- Holds an upward-looking camera and its ring light above a machine bed, where heads bring parts to be inspected.
- Datum: the lens axis, at the bed's top face.
- The ring light, 64 mm across, sits with its underside at z = 120. The camera has a 62 x 36 x 4 mm flange, a 30 mm lens that passes up into the light, and a body reaching 72 mm below the flange's top. M3 screws at x = ±26 go up through the flange into the light.
- The camera's cable rises through a 60 mm hole in the bed on the axis.
- The bed has M5 threads at x = ±82.
- In front, a fixed plate stands at y = -40, with 3 mm high screw heads on it at x = ±70, z = 106. Behind, a moving bridge foot passes at y = 41.
- Camera and light weigh 250 g together.
- 400 a year.

A hat-shaped strip does this with four bends: two feet, two legs and a top. It is 2 mm DC01, laser-cut, folded and powder-coated, which is ample for 2.5 N.

The depth is 66 mm. That leaves 7 mm to the plate in front, 4 mm to its screw heads and 8 mm to the moving foot behind. The legs are 140 mm apart over their outsides, so the camera hangs freely between them and its cable comes straight up from the bed. Front and back are open, so a key reaches the M3 screws from below. These clamp flange, sheet and light together, and no separate camera bracket is needed. The lens passes through a 31 mm hole. The 20 mm feet turn outward, where their M5 screws are reached from above.

The part in FreeCAD (millimetres):

```python
"""Camera stand."""

import FreeCAD as App
import Part
from FreeCAD import Vector

CLEARANCE = {2: 2.4, 2.5: 2.9, 3: 3.4, 4: 4.5, 5: 5.5, 6: 6.6, 8: 9}  # ISO 273, medium


def pm(half, mid=0):
    """The two values that lie half to each side of mid."""
    return (mid - half, mid + half)


SHEET = 2
HAT_FOOT = 20
CAMERA_STAND = (140, 66, 120)
LENS_D = 30
SCREW_LENGTH = 12


def holes(places, d, depth):
    """Cylinders that go up from these places."""
    return [Part.makeCylinder(d / 2, depth, place) for place in places]


def bends(shape, corners):
    """The edges along y through these corners of the section."""
    return [e for e in shape.Edges if any(e.CenterOfMass.distanceToPoint(c) < 1e-3 for c in corners)]


def hat_section(width, height):
    """The outer face of the folded sheet and its inner face, as corners in the XZ plane."""
    x = width / 2
    face = [(x + HAT_FOOT, SHEET), (x, SHEET), (x, height)]
    back = [(x + HAT_FOOT, 0), (x - SHEET, 0), (x - SHEET, height - SHEET)]
    return [
        [Vector(a, 0, z) for a, z in side + [(-a, z) for a, z in reversed(side)]]
        for side in (face, back)
    ]


width, depth, height = CAMERA_STAND
face, back = hat_section(width, height)
outline = face + back[::-1]
section = Part.Face(Part.makePolygon(outline + outline[:1]))
section.translate(Vector(0, -depth / 2, 0))
stand = section.extrude(Vector(0, depth, 0))

# the feet bend outward, the top bends inward
inner = [face[1], back[2], back[3], face[4]]
outer = [back[1], face[2], face[3], back[4]]
stand = stand.makeFillet(SHEET, bends(stand, inner))
stand = stand.makeFillet(2 * SHEET, bends(stand, outer))

lens = holes([Vector(0, 0, height - SHEET)], LENS_D + 1, SHEET)
stand_screws = holes([Vector(x, 0, SHEET - SCREW_LENGTH) for x in pm(82)], CLEARANCE[5], SCREW_LENGTH)
camera_screws = holes([Vector(x, 0, height - SHEET - 4) for x in pm(26)], CLEARANCE[3], SCREW_LENGTH)
stand = stand.cut(lens + stand_screws + camera_screws)

result = stand
Part.show(result)
```
